- Backbone and grip of a hand-squeezed sealant gun. Datum: front face on the plunger's axis; x back, z up, mm.
- Plunger: 6 mm hexagon bar, flats up, guided at x 0–7 and 46.5–53.4.
- Drive plate on the bar: 18 wide, z −17.5 to 10, moves from x 37 to 25; its top rests at x 38.6. Its 11.5 mm spring seats at x 7.
- Release plate: front face stops at x 58.5; top edge caught at (60.5, 12.5). Spring, 10.2 inside, seats at x 53.4.
- Two straps, 12 × 1.5, at z ±25.25 at x 0, closing 0.46° rearward; 5 mm holes at x 6.5 and 16.5.
- Trigger: 13.6 inside, 5 mm rivet at (35.5, −30), swings 38°, stopped near (28, −57). Its upper rivet rests at x 42.8.
- Loads: 900 N through straps and catch; 1,080 N at the pivot.
- Grip ends above z −140. Damp sites; 300,000 yearly.

So many aligned features at 300,000 a year call for one pressure die casting, in aluminium A380 to stay light in the hand. It parts on its middle plane, with 1.5° of draft on the walls. Slides core the two hexagonal guide holes, 6.4 mm across flats at their inner ends and opening outward.

A 4 mm web surrounds the window for the drive plate; the window's edges are the rest stops. Round the pivot the web continues to 16 mm diameter, leaving 5.3 mm beside the hole. The hub is 13 mm wide, so the trigger has 0.3 mm each side.

Behind the rear guide a 9.8 mm spigot centres the spring and stops the release plate square. The hook above is 11.5 mm wide, and its lip leans away so that the load stays near the root.

The straps sit on 4.8 mm studs cast on the parting plane and peened to 5.8 mm. That spreads the aluminium by only a fifth, which limits cracking.

CAD program (build123d, mm):

```python
"""Handle frame."""

from math import atan2, cos, degrees, pi, radians, sin, sqrt, tan
from build123d import *

BAY = 232  # cup floor to frame
AXIS_Z = 125
CUP_D = 54
CUP_T = 1.2
CUP_DEPTH = 13.5
STRAP_T = 1.5
STRAP_END = 21.5
STRAP_FRONT = -BAY - CUP_T
SEAT_Z = 25.25  # the straps close in from the cup to 50.5 at the frame
STUD_XS = (6.5, 16.5)
STUD_D = 4.8
STUD_HEAD_D = 5.8
STUD_HEAD_H = 1.3
STRAP_LEAN = degrees(atan2(CUP_D / 2 - SEAT_Z, -STRAP_FRONT - CUP_DEPTH))
PIVOT, PIN = (35.5, -30), (40.3, -12.7)
RIVET_D = 5
DRIVE_T = 2.5
DRIVE_TOP = 10
DRIVE_LEAN = 2  # free at this lean, bites at 4 degrees
DRIVE_X = PIN[0] - (RIVET_D + DRIVE_T) / 2 / cos(radians(DRIVE_LEAN)) - PIN[1] * tan(radians(DRIVE_LEAN))
RELEASE_T = 2
RELEASE_TOP = 12.5
RELEASE_LEAN = 3.9  # bites the rod at this lean
DRAFT, CORE_DRAFT, CORE_LEN, BLEND_R, RAIL_R = 1.5, 0.6, 45, 0.7, 0.5
WEB_W, BEAD_W, RIB_W = 4, 5.6, 7.4
RAIL_W, GRIP_W = 11.5, 12.8
WALL, SEAT_T, POST_L = 2.3, 3, 7
FRONT_GUIDE_D, REAR_GUIDE_D, REAR_GUIDE_X, GUIDE_AF = 12.5, 14.5, (46.5, 53.4), 6.4
SPIGOT_D = 9.8  # centres the release spring and stops its plate square
HUB_D, HUB_W, HUB_HOLE = 10, 13, 5.3  # between the trigger's cheeks
COLLAR_D = 16  # the web runs on round the hub, so that the frame's edge lies 1.6 rivet diameters from the pivot
BACK = [(53.2, 17), (53.2, -20), (60.2, -36), (52.8, -52), (64, -AXIS_Z)]
GRIP_FRONT = [(40, -43.5), (59.8, -112)]
POCKET_FOOT, POCKET_TOP = (53.3, -83), (41, -39)  # the recess in the grip's web
STOP_LUG = (27.5, -57)  # meets the inside of the trigger's spine, so that its cheeks can't shear past the grip
RAIL_KNEE_X, HEEL_X, NOSE_END, NOSE_TOP, FIN_TOP = 32, 23, 65, 19.5, 21
HOOK = (60.5, RELEASE_TOP * cos(radians(RELEASE_LEAN)) + RELEASE_T / 2 * sin(radians(RELEASE_LEAN)))  # the release plate's top edge rocks here
NOSE_UNDER, LIP_Z, LIP_RELIEF, LIP_R = 14.4, 11, 12, 2  # the lip leans away, so that the load stays at its root
GUIDES = [(FRONT_GUIDE_D, 0, POST_L), (REAR_GUIDE_D, *REAR_GUIDE_X), (SPIGOT_D, REAR_GUIDE_X[1] - 1, HOOK[0] - RELEASE_T)]
WINDOW_TOP, WINDOW_BOTTOM, WINDOW_R, THROAT_Z = 15, -20.5, 13, 5.5
PLATE_STOP_X = DRIVE_X + DRIVE_T / 2 * cos(radians(DRIVE_LEAN)) + DRIVE_TOP * sin(radians(DRIVE_LEAN))
PIN_STOP_X = PIN[0] + RIVET_D / 2
EJECTORS, EJECTOR_D, EJECTOR_W = [(10, -23.2), (11, 23.2), (52.2, 16)], 3.6, 12.2  # pads for the die's ejector pins; more pins land flush on the hub and down the grip's bead
UP = (Align.CENTER, Align.CENTER, Align.MIN)
STRAP_PLACES = [Rot(turn, 0, 0) * Pos(0, 0, SEAT_Z) * Rot(0, STRAP_LEAN, 0) for turn in (0, 180)]


def outline(corners):
    """A face through corners (x, y) or (x, y, radius)."""
    points, rounds = [Vector(c[:2]) for c in corners], []
    for k, point in enumerate(points):
        back, on = ((points[(k + step) % len(points)] - point).normalized() for step in (-1, 1))
        radius, half = sum(corners[k][2:]), radians(back.get_angle(on)) / 2
        reach, middle = radius / tan(half), (back + on) / (2 * cos(half)) * (radius / sin(half) - radius)
        rounds.append((point + back * reach, point + middle, point + on * reach))
    arcs = [Edge.make_three_point_arc(*r) for r in rounds if r[0] != r[2]]
    face = Face(Wire([*arcs, *(Edge.make_line(a[2], b[0]) for a, b in zip(rounds, rounds[1:] + rounds[:1]))]))
    return face if face.normal_at().Z > 0 else -face


def hexagon(across_flats):
    return [(across_flats / sqrt(3) * cos(radians(a)), across_flats / sqrt(3) * sin(radians(a))) for a in range(0, 360, 60)]


def strip(line, width):
    """Corners of a band along a steep line, lying width behind it (ahead, if negative)."""
    return [*line, *[(x + width, z, *r) for x, z, *r in line[::-1]]]


def drafted(face, width):
    """One die half's share of a rib: its side view, drawn out of the parting plane with draft."""
    with BuildPart(mode=Mode.PRIVATE) as rib:
        extrude(face, width / 2)
        draft(rib.faces().sort_by(Axis.Z)[1:-1], Plane.XY, DRAFT)
    return rib.part


def round_face(spot, diameter):
    return Pos(spot) * Face(Wire.make_circle(diameter / 2))


def rims(part, width, roots=False):
    """Edges of the flat faces of that width: the roots of walls that rise from them, or else their free edges."""
    rising = {e for f in part.faces() if max(v.Z for v in (f.center(), *f.vertices())) > width / 2 + 0.01 for e in f.edges()}
    flats = [f for f in part.faces().filter_by(Plane.XY) if abs(f.center().Z - width / 2) < 0.01]
    return [e for f in flats for e in f.edges() if (e in rising) == roots]


def half_frame():
    """The near half, lying on its parting plane."""
    seat_end = SEAT_Z - STRAP_END * tan(radians(STRAP_LEAN))
    step_x, step_z, under = STRAP_END + 0.2, seat_end + STRAP_T, SEAT_Z - SEAT_T
    (back_x, back_top), (waist_x, waist_z), (neck, toe) = BACK[0], BACK[3], GRIP_FRONT
    with BuildPart(mode=Mode.PRIVATE) as half:
        # Back flange, which widens into the grip
        add(drafted(outline(strip([BACK[0], *[(*p, 3) for p in BACK[1:-1]], BACK[-1]], -WALL)), GRIP_W + 2))
        with BuildSketch(Plane.YZ):
            add(outline([(SEAT_Z, 0), (SEAT_Z, RAIL_W / 2), (BACK[1][1] + 5, RAIL_W / 2, 50), (BACK[2][1] + 5, GRIP_W / 2, 50), (-AXIS_Z, GRIP_W / 2, 6), (-AXIS_Z, 0)]))
        extrude(amount=2 * NOSE_END, mode=Mode.INTERSECT)
        # Web and window
        with BuildSketch(mode=Mode.PRIVATE) as web:
            add(outline([(1, under + 1), (RAIL_KNEE_X, under + 1), *[(x - 1, z) for x, z in [(back_x, back_top - 1), *BACK[1:-1]]],
                         (toe[0] + 0.8, toe[1]), (neck[0] + 1, neck[1]), (PIVOT[0] - 3, PIVOT[1]), (HEEL_X - 1, -under - 1), (1, -under - 1)]))
            add(round_face(PIVOT, COLLAR_D))
            add(outline([(POST_L - 0.5, WINDOW_TOP, 2.5), (PLATE_STOP_X, WINDOW_TOP, 4), (PLATE_STOP_X, THROAT_Z, 1), (REAR_GUIDE_X[0] + 0.5, THROAT_Z, 3), (REAR_GUIDE_X[0] + 0.5, -THROAT_Z, 3),
                         (PIN_STOP_X, -THROAT_Z, 1), (PIN_STOP_X, WINDOW_BOTTOM, 5), (POST_L - 1, WINDOW_BOTTOM, WINDOW_R)]), mode=Mode.SUBTRACT)
        add(drafted(web.face(), WEB_W))
        # Front post, upper rail with its strap seat, lower seat
        add(drafted(outline([(0, -under - 1), (POST_L, -under - 1), (POST_L, under + 1), (0, under + 1)]), BEAD_W))
        add(drafted(outline([(0, SEAT_Z), (step_x, seat_end), (step_x, step_z), (HEEL_X, step_z, 3), (back_x, back_top + 0.4), (back_x, back_top - 2), (RAIL_KNEE_X, under, 10), (0, under)]), RAIL_W))
        add(drafted(outline([(0, -SEAT_Z), (step_x, -seat_end), (step_x, -step_z), (HEEL_X, -step_z), (HEEL_X, -under + 0.8), (EJECTORS[0][0], -under, 30), (0, -under)]), RAIL_W))
        # Nose with the hook, and its fin
        lip_tip, lip_root = [(HOOK[0] + (HOOK[1] - z) * tan(radians(LIP_RELIEF)), z) for z in (LIP_Z, NOSE_UNDER)]
        add(drafted(outline([(back_x - 9, NOSE_TOP), (NOSE_END, NOSE_TOP, 4), (NOSE_END, LIP_Z), lip_tip, (*lip_root, LIP_R),
                             (back_x - 0.5, NOSE_UNDER - 0.5, 3.5), (back_x - 1, LIP_Z - 2), (back_x - 2, back_top)]), RAIL_W))
        add(drafted(outline([(40, FIN_TOP), (NOSE_END, FIN_TOP, 3), (NOSE_END, back_top), (back_x - 1, back_top)]), BEAD_W))
        # Pivot hub, the rib through it, the grip's bead, the stop lug
        add(drafted(round_face(PIVOT, HUB_D), HUB_W))
        add(drafted(outline([(HEEL_X - 0.5, -under), (PIVOT[0], PIVOT[1] + 3), (waist_x - 0.5, waist_z), (waist_x - 0.5, waist_z - 4.5), (PIVOT[0] - 2, PIVOT[1] - 1), (HEEL_X - 0.5, -SEAT_Z - 0.5)]), RIB_W))
        add(drafted(outline([PIVOT, (STOP_LUG[0] + 3, STOP_LUG[1] + 7), (*neck, 2), toe, (toe[0] + 1.5, toe[1]), (POCKET_FOOT[0] + 3.5, POCKET_FOOT[1]), POCKET_FOOT, POCKET_TOP]), BEAD_W))
        add(drafted(outline([PIVOT, (PIVOT[0] - 4, PIVOT[1]), (*STOP_LUG, 2), (POCKET_TOP[0] + 1, POCKET_TOP[1])]), RIB_W))
        for spot in EJECTORS:
            add(drafted(round_face(spot, EJECTOR_D), EJECTOR_W))
        # Rod guides
        for diameter, start, end in GUIDES:
            with BuildPart():
                add(drafted(outline([(start, -diameter), (end, -diameter), (end, diameter), (start, diameter)]), 2 * diameter))
                Cylinder(diameter / 2, 2 * NOSE_END, rotation=(0, 90, 0), mode=Mode.INTERSECT)
        # Blends
        for width in (RIB_W, WEB_W):
            fillet(rims(half.part, width, roots=True), BLEND_R)
        for width, radius in ((GRIP_W, BLEND_R), (HUB_W, BLEND_R), (RAIL_W, RAIL_R)):
            fillet(rims(half.part, width), radius)
        fillet([e for e in rims(half.part, BEAD_W) if e.center().Y > NOSE_TOP], BLEND_R)
        fillet([e for e in rims(half.part, BEAD_W, roots=True) if e.center().X < POST_L and abs(e.center().Y) < FRONT_GUIDE_D], 2 * BLEND_R)
        # Cored pivot hole
        with Locations(PIVOT):
            Cone(HUB_HOLE / 2, HUB_HOLE / 2 + HUB_W * tan(radians(CORE_DRAFT)), HUB_W, align=UP, mode=Mode.SUBTRACT)
    return half.part


def guide_cores():
    """The guides' hexagonal holes, which open outward, running on past the frame's ends."""
    with BuildPart(mode=Mode.PRIVATE) as core:
        with BuildSketch():
            Polygon(*hexagon(GUIDE_AF))
        extrude(amount=CORE_LEN)
        draft(core.faces().sort_by(Axis.Z)[1:-1], Plane.XY, -CORE_DRAFT)
    return [Plane((x, 0, 0), (0, 1, 0), (way, 0, 0)) * core.part for x, way in ((POST_L + 1, -1), (REAR_GUIDE_X[0] - 1, 1))]


peened = True

with BuildPart() as frame:
    add(Plane.XZ * half_frame())
    mirror(about=Plane.XZ)
    add(guide_cores(), mode=Mode.SUBTRACT)
    # Studs for the straps
    with BuildPart(mode=Mode.PRIVATE) as head:
        Cylinder(STUD_HEAD_D / 2, STUD_HEAD_H, align=UP)
        fillet(head.edges().sort_by(Axis.Z)[-1], RAIL_R)
    stock = head.part.volume / (pi * STUD_D**2 / 4)
    with Locations([place * Pos(x, 0, 0) for place in STRAP_PLACES for x in STUD_XS]):
        with Locations((0, 0, -1)):
            Cylinder(STUD_D / 2, 1 + STRAP_T + (0 if peened else stock), align=UP)
        if peened:
            add(Pos(0, 0, STRAP_T) * head.part)

result = frame.part
```
